This carriage joins a linear motor to a needle; 12 a year. Datum: the mouth of the needle's hub, z backward along the needle, x toward the motor, y across. The hub is 6 mm thick and 38.5 mm long, with a wing 1.5 mm thick at z = −29 to −24, y = 3 to 10.5. It goes in and out from the −x side, and is pressed in by a lever pivoting on an M3 shoulder screw at y = 12, z = 16.5, with a 28 N spring. Behind it a 3 mL syringe or guide wire needs 11 mm of free width. The motor, 12.5 mm square, sits on x = 7.5, centred at y = 17, z = 32.3, with four M1.6 threads on 43.5 x 9.2 mm. A guide shoe mounts on y = −11.2 at x = −1, with M2 screws at z = −0.5 and 23.5. The shoe runs in a channel rail whose face lies on y = −11.5, with a mouth 10 mm wide. A return-spring coil (9.4 x 6.35 mm), a position sensor and a 3 mm locking bolt also ride here. The coil sits on a 1.5 mm pin along x at y = −10.6, z = 37, and pulls the carriage backward with 2.9 N. The sensor's read head is held on x = 7.5 by M2 screws at y = −6.8, z = 24.8 and 33.2. The bolt slides along x at y = −8.7, z = 49.8; an M3 ball plunger at x = −2 bears on it from behind. A 2.5 mm pin at y = 16.7, z = 33.9 stops the lever. Thrust is 10.7 N; the motor gets warm.

Many small seats on several sides make this a printed piece, and the warm motor rules out ordinary resin. I use sintered PA12. Printing is too coarse for the needle, so its seat is left with stock and milled in one set-up.

The hub lies in a 90 degree vee, which centres it sideways whatever its exact diameter. A notch with 0.1 mm of play a side takes the wing, and so all the push and pull: up to 13.6 N when the motor's 10.7 N and the return spring's 2.9 N pull together. Vee and notch open toward −x, so the needle leaves without being drawn back.

A 5 mm plate carries the motor and narrows beside the needle. A 5.5 mm web holds the guide shoe on brass inserts, with a window for the spring coil. An 11 mm lane runs straight back from the hub, with a groove round it for the sensor's lead. A post and a rib support the lever. Nylon sheds heat poorly, so the motor may hold force only briefly.

The part in build123d (millimetres):

```python
"""Bracket. Axes as in the brief, but the mouth of the needle's hub is at (-19, 0, 51).

Drawn as milled: for printing, vee and notch are given 0.5 mm of stock.
"""

import functools
import math
from build123d import *

SIDES = (-1, 1)
SEATS = {2: (2.4, 4.2, 6.4, 3), 2.5: (2.9, 4.9, 7, 4), 3: (3.4, 6, 7, 4)}
LONG_INSERT = 8  # M3, for the shoulder screw that the lever pivots on
GLUE = 0.1  # on the diameter of a glued seat
PLAY = 0.2  # between printed pieces
DECK = -11.5  # the face that the motor sits on
RAIL_W = 17
RAIL_L = 150
RAIL_START = 1
RAIL_X = DECK - RAIL_W / 2
DOWEL_D = 2.5
DOWEL_L = 8
BUFFER_Z = (0.5, 16.5)
STATOR_L = 46.8
STATOR_Z = 83.3
COLLAR_L = 1.3
STATOR_HOLES = [(side * 4.6, end * 21.75) for side in SIDES for end in SIDES]  # M1.6 on 43.5 x 9.2
ROD_L = 154
ROD_Y = 17
ROD_START = 6
STATOR_GRIP = 3.5
STROKE = 80
HOME = ROD_START + ROD_L - STATOR_Z - STATOR_L / 2 - COLLAR_L
BRACKET_T, BRACKET_Z, BRACKET_Y = 5, (19.5, 58.8, 107.5), (-11.2, 4.5, 24.5)
WEB_T, WEB_X, WEB_Z = 5.5, -26, 47
KEEL_W, KEEL_Y = 9, -13  # behind the slider the web is thickened into the rail's mouth
SLIDER_L = 36
SLIDER_HOLES = (-12, 12)
SLIDER_Z = BUFFER_Z[1] + STROKE - HOME + SLIDER_L / 2
LEAD_W, LEAD_T, LEAD_Z = 3.6, 0.8, 80  # the way of the read head's ribbon lead
HOLDER_SCREWS = [(-6.8, LEAD_Z + end * 4.2) for end in SIDES]
COIL_D = 9.4
COIL_Y = -10.6
COIL_Z = 88
COIL_PIN = (1.5, 10)
BOLT_Y = -8.7
BOLT_T = 3
BOLT_L = 12.5
BOLT_Z = RAIL_START + RAIL_L - HOME + 0.3 + BOLT_T / 2
PLUNGER_X = -21
NEEDLE_X = -19
HUB_Z = 51
HUB_D = 6
WING, WING_Z = (10.5, 1.5, 5), -24  # reach, thickness, length
VEE_X, VEE_FACE, VEE_END, LEDGE_Y = NEEDLE_X + HUB_D / math.sqrt(2), -20, 44.5, 8.5  # 90 degrees, milled: its root, its rim, its end
NOTCH_PLAY, NOTCH_LEAD_IN = 0.1, 0.5  # the wing's notch, milled with the vee, takes the needle's push and pull
NOTCH_X, NOTCH_Z = NEEDLE_X + WING[1] / 2 + NOTCH_PLAY, (HUB_Z + WING_Z - WING[2] - NOTCH_PLAY, HUB_Z + WING_Z + NOTCH_PLAY)
LANE_D = 11  # straight on from the hub and open toward -x: room for the vent plug, a Luer lock with its 3 mL syringe, or the guide wire
LEVER_X = NEEDLE_X - HUB_D / 2
LEVER_AT = (12, 67.5)
LEVER_T = 1.5
STOP_PIN = (18, 15)
POST_D, POST_GAP, RIB_Y, RIB_Z = 8, 0.4, (13, BRACKET_Y[2]), (82, 88)  # the open lever settles on the post, and its tongue rises by 1.1
LEVER = Plane((LEVER_X, *LEVER_AT), x_dir=(0, 0, 1), z_dir=(-1, 0, 0)).location


def polar(r, angle):
    return r * math.cos(math.radians(angle)), r * math.sin(math.radians(angle))


def peg(at, way, d, length):
    return Solid.make_cylinder(d / 2, length, Plane(at, z_dir=way))


def slab(x, y, z):
    (x0, x1), (y0, y1), (z0, z1) = sorted(x), sorted(y), sorted(z)
    return Solid.make_box(x1 - x0, y1 - y0, z1 - z0, Plane((x0, y0, z0)))


def across(y):
    """A sketch plane at y whose axes are x and z; its normal is -y."""
    return Plane.XZ.offset(-y)


def insert_hole(at, way, m, beyond=1, length=None):
    """The seat of a glued brass insert, with room for the screw's tip."""
    length = length or SEATS[m][3]
    return [peg(at, way, m + 1 + GLUE, length + 0.1), peg(at, way, SEATS[m][0], length + beyond)]


def stop_pin_place():
    """On the rib's face, with its own z toward the bracket's -x."""
    return LEVER * Pos(*polar(*STOP_PIN))


@functools.cache
def make_bracket():
    (low, step, top), (near, narrow, wide), under = BRACKET_Z, BRACKET_Y, DECK - BRACKET_T
    lane, lead, rim, bolt = LANE_D / 2, (LEAD_Z - LEAD_W / 2, LEAD_Z + LEAD_W / 2), VEE_X - VEE_FACE, BOLT_T / 2 + PLAY
    post, (front, rear), pin = (LEVER_X + POST_GAP, *LEVER_AT), NOTCH_Z, stop_pin_place().position
    with BuildPart() as bracket:
        with BuildSketch(Plane.YZ.offset(under)):
            Polygon((near, low), (narrow, low), (narrow, step), (wide, step), (wide, top), (near, top), align=None)
        extrude(amount=BRACKET_T)
        with BuildSketch(Plane.XY.offset(low)):  # block for the vee, with a ledge for the wing's notch
            Polygon((under, near), (DECK - 1, narrow), (under - 0.5, LEDGE_Y), (VEE_FACE, LEDGE_Y), (VEE_FACE, near), align=None)
        extrude(amount=VEE_END - low)
        add(slab((VEE_FACE, under), (near, near + WEB_T), (VEE_END, WEB_Z)))
        add(slab((WEB_X, under), (near, near + WEB_T), (WEB_Z, top)))  # web that the slider is screwed to
        add(slab((RAIL_X - KEEL_W / 2, RAIL_X + KEEL_W / 2), (KEEL_Y, near), (lead[1], top)))
        add([peg(post, (1, 0, 0), POST_D, under - post[0]), slab((LEVER_X, under), RIB_Y, RIB_Z)])  # the needle holder's post and rib
        with BuildSketch(Plane.XY.offset(low)):  # the vee
            Polygon((VEE_X, 0), (VEE_FACE, rim), (VEE_FACE, -rim), align=None)
        extrude(amount=VEE_END - low, mode=Mode.SUBTRACT)
        with BuildSketch(across(0)):  # the wing's notch
            Polygon((NOTCH_X, front), (NOTCH_X, rear), (VEE_FACE + NOTCH_LEAD_IN, rear), (VEE_FACE, rear + NOTCH_LEAD_IN),
                    (VEE_FACE, front - NOTCH_LEAD_IN), (VEE_FACE + NOTCH_LEAD_IN, front), align=None)
        extrude(amount=-LEDGE_Y, mode=Mode.SUBTRACT)
        cuts = [peg((NEEDLE_X, 0, VEE_END), (0, 0, 1), LANE_D, top - VEE_END),  # the lane behind the Luer cone
                peg((NEEDLE_X, 0, lead[0]), (0, 0, 1), LANE_D + 2 * LEAD_T, LEAD_W),  # the read head's lead is glued into this groove round the lane
                slab((under - 1, DECK), (near, near + LEAD_T + 0.6), lead),
                slab((2 * RAIL_X - under, under), (KEEL_Y, -lane), (lead[0], COIL_Z + COIL_D / 2 + 1)),  # window for the return spring
                peg((WEB_X, COIL_Y, COIL_Z), (1, 0, 0), COIL_PIN[0] + GLUE, RAIL_X + COIL_PIN[1] / 2 - WEB_X),
                slab((WEB_X, WEB_X + BOLT_L + PLAY), (BOLT_Y - bolt, BOLT_Y + bolt), (BOLT_Z - BOLT_T / 2, BOLT_Z + bolt + PLAY)),  # the plunger keeps the bolt on its front wall
                peg(pin, (1, 0, 0), DOWEL_D + GLUE, DOWEL_L - LEVER_T - 0.5),
                *insert_hole((PLUNGER_X, BOLT_Y, top), (0, 0, -1), 3, 2), *insert_hole(post, (1, 0, 0), 3, 0.1, LONG_INSERT)]
        for y, z in STATOR_HOLES:
            cuts += [peg((DECK, ROD_Y + y, STATOR_Z + z), (-1, 0, 0), 1.8, 6), peg((DECK - STATOR_GRIP, ROD_Y + y, STATOR_Z + z), (-1, 0, 0), 3.2, 4)]
        for z in SLIDER_HOLES:
            cuts += insert_hole((RAIL_X, near, SLIDER_Z + z), (0, 1, 0), 2)
        for y, z in HOLDER_SCREWS:
            cuts += insert_hole((DECK, y, z), (-1, 0, 0), 2, 0.5)
        for cut in cuts:
            add(cut, mode=Mode.SUBTRACT)
    return bracket.part


result = make_bracket()
```
